A small bought hygrometer has to hang behind a cabinet's door pane, where it can be read from outside. Its buttons face the pane, so staff slide it off sideways to reset it, without tools. Please design what holds it.

The hygrometer is 52 mm wide, 39 mm high and 15 mm thick, weighs 30 g and has a 15 mm magnet flush in the middle of its back. The back's edges are rounded by 1.5 mm. Taking the door's front face and the underside of its top bar as datums, the display should be 8.5 mm back and the case's top edge 25 mm down.

The top bar is hollow aluminium with 2 mm walls and may be drilled from below. Its underside is free from 9.5 to 21 mm back. With the door shut, a shelf can stand 45 mm back. Beside the case, the door's frame leaves only 9 mm toward the hinges; toward the handle the way is free. The air inside is dry, at -20 to 70 °C. One per cabinet, 600 a year.

The hygrometer brings its own magnet, so the bracket only has to be magnetic and to carry 0.3 N. That rules out 304 stainless; 430 attracts a magnet and needs no coating. At 600 a year, a strip cut by laser and folded twice needs no special tool.

The strip is 1.21 mm thick and 20 mm wide, enough to cover the 15 mm magnet. Its web stands directly behind the case, 23.5 mm from the door's front, and still leaves 20 mm to the shelf. At 65.2 mm high, it puts the ledge just under the case.

The ledge reaches 5.8 mm under the hygrometer and takes its weight, so the magnet only holds it back. The bracket's sides are open, and the hygrometer slides off toward the handle. It needs 36 mm to leave the ledge, and toward the hinges the frame stops it after 9 mm. The 1.25 mm inside bend clears the case's rounded edge.

The top flange is 14 mm deep and ends 1.2 mm short of the bar's occupied strip. Two 3.3 mm holes, 10 mm apart, take ST2.9 screws and stop it turning.

The part in FreeCAD (millimetres):

```python
"""Bracket. Web along x with its back on y = 0; the top flange at +x, the ledge at -x."""

import FreeCAD as App
import Part
from FreeCAD import Vector

HEIGHT = 1080
TUBE = 25
CASTOR_H = 70
GUSSET_T = 3.42
SCREW_CLEAR = 3.3
BEND_R = 1.25
METER_H = 39
METER_UP = 1010.5
BRACKET_W, BRACKET_T = 20, 1.21
BRACKET_TOP, BRACKET_LEDGE, BRACKET_HOLE_IN, BRACKET_HOLES = 14, 7, 9.5, 10
BOTTOM = CASTOR_H + GUSSET_T
TOP = BOTTOM + HEIGHT
METER_Z = BOTTOM + METER_UP
BRACKET_Z = TOP - TUBE
BRACKET_H = BRACKET_Z - METER_Z + METER_H / 2 + BRACKET_T
BOTH = (-1, 1)


def folded(width, legs, thickness, length):
    """Sheet folded to a U: its back on y = 0, its legs toward -y."""
    blocks = []
    for inset, radius in ((0, BEND_R + thickness), (thickness, BEND_R)):
        block = Part.makeBox(width - 2 * inset, legs - inset, length,
                             Vector(-width / 2 + inset, -legs, -length / 2))
        bends = [e for e in block.Edges
                 if abs(e.CenterOfMass.y + inset) < 1e-4 and abs(e.CenterOfMass.z) < 1e-4]
        blocks.append(block.makeFillet(radius, bends))
    outer, inner = blocks
    return outer.cut(inner)


bracket = folded(BRACKET_H, BRACKET_TOP, BRACKET_T, BRACKET_W)
bracket = bracket.cut(Part.makeBox(BRACKET_H, BRACKET_TOP, BRACKET_W,
                                   Vector(-BRACKET_H, -BRACKET_LEDGE - BRACKET_TOP, -BRACKET_W / 2)))
for s in BOTH:
    bracket = bracket.cut(Part.makeCylinder(SCREW_CLEAR / 2, BRACKET_T,
                                            Vector(BRACKET_H / 2, -BRACKET_HOLE_IN, s * BRACKET_HOLES / 2),
                                            Vector(-1, 0, 0)))

result = bracket
Part.show(result)
```
